A dispenser's lever springs up after each portion, and something on the can has to stop it. The height at which it stops sets the portion.

Heights are from the top of the can's rim, distances from the can's axis.

- The stop surface is a round bar, 4 mm thick, lying across the lever. Its middle is 38 mm up and 52.8 mm out.
- The lever passes beneath it, centred. It is 14 mm wide there, and a ramp on one side reaches 8.7 mm from its middle. For washing, the lever draws out lengthwise beneath the bar; it is 22 mm at its widest.
- The can is 1 mm stainless with an inside radius of 56.5 mm. The wall is straight up to 3.5 mm below the rim's top, then curls outward.
- The fill line is 38 mm down; stay above it.
- The ramp pushes up with about 20 N, and snaps back if the thumb slips.
- Washed daily. Yearly need: 3,000.

One U of 4 mm 304 wire makes both the stop bar and its supports. The wire former bends it with a single 5 mm radius, and it welds to the can without mixed metals.

The legs are 27 mm apart between middles, 23 mm clear. With the ramp 8.7 mm off centre, that leaves 2.8 mm beside it. The lever's widest part, 22 mm, draws out between the legs with 0.5 mm on each side. The crossbar is lightly loaded: 20 N in the middle of 27 mm gives 135 Nmm, or about 21 MPa.

The legs lie against the inside of the wall and end 8 mm below the rim's top, 30 mm above the fill line. The cost is a short joint: only about 4.5 mm of each leg touches straight wall. So the TIG weld runs down both sides of the leg and up into the curl. This is the hoop's weak spot and should be pull-tested.

The part in OpenSCAD (millimetres):

```openscad
// Hoop.
//
// The origin is the middle of the crossbar, with z up and x pointing out from the can's axis.
// HOOP_FOOT and HOOP_Z are heights above the surface that the dispenser stands on; the rim's top is at 224.
// The bend radius is to the wire's middle.

$fn = 96;

WIRE_D = 4;
WIRE_BEND = 5;
HOOP_W = 27;
HOOP_FOOT = 216;
HOOP_Z = 262;

eps = 0.01;

module leg() {
    translate([0, HOOP_W / 2, HOOP_FOOT - HOOP_Z])
        cylinder(d = WIRE_D, h = HOOP_Z - HOOP_FOOT - WIRE_BEND + eps);
}

module bend() {
    translate([0, HOOP_W / 2 - WIRE_BEND, -WIRE_BEND])
        rotate([90, 0, 90])
            rotate_extrude(angle = 90)
                translate([WIRE_BEND, 0])
                    circle(d = WIRE_D);
}

module crossbar() {
    length = HOOP_W - 2 * WIRE_BEND + 2 * eps;
    translate([0, -length / 2, 0])
        rotate([-90, 0, 0])
            cylinder(d = WIRE_D, h = length);
}

module wire() {
    union() {
        crossbar();
        for (side = [0, 1])
            mirror([0, side, 0]) {
                leg();
                bend();
            }
    }
}

wire();
```
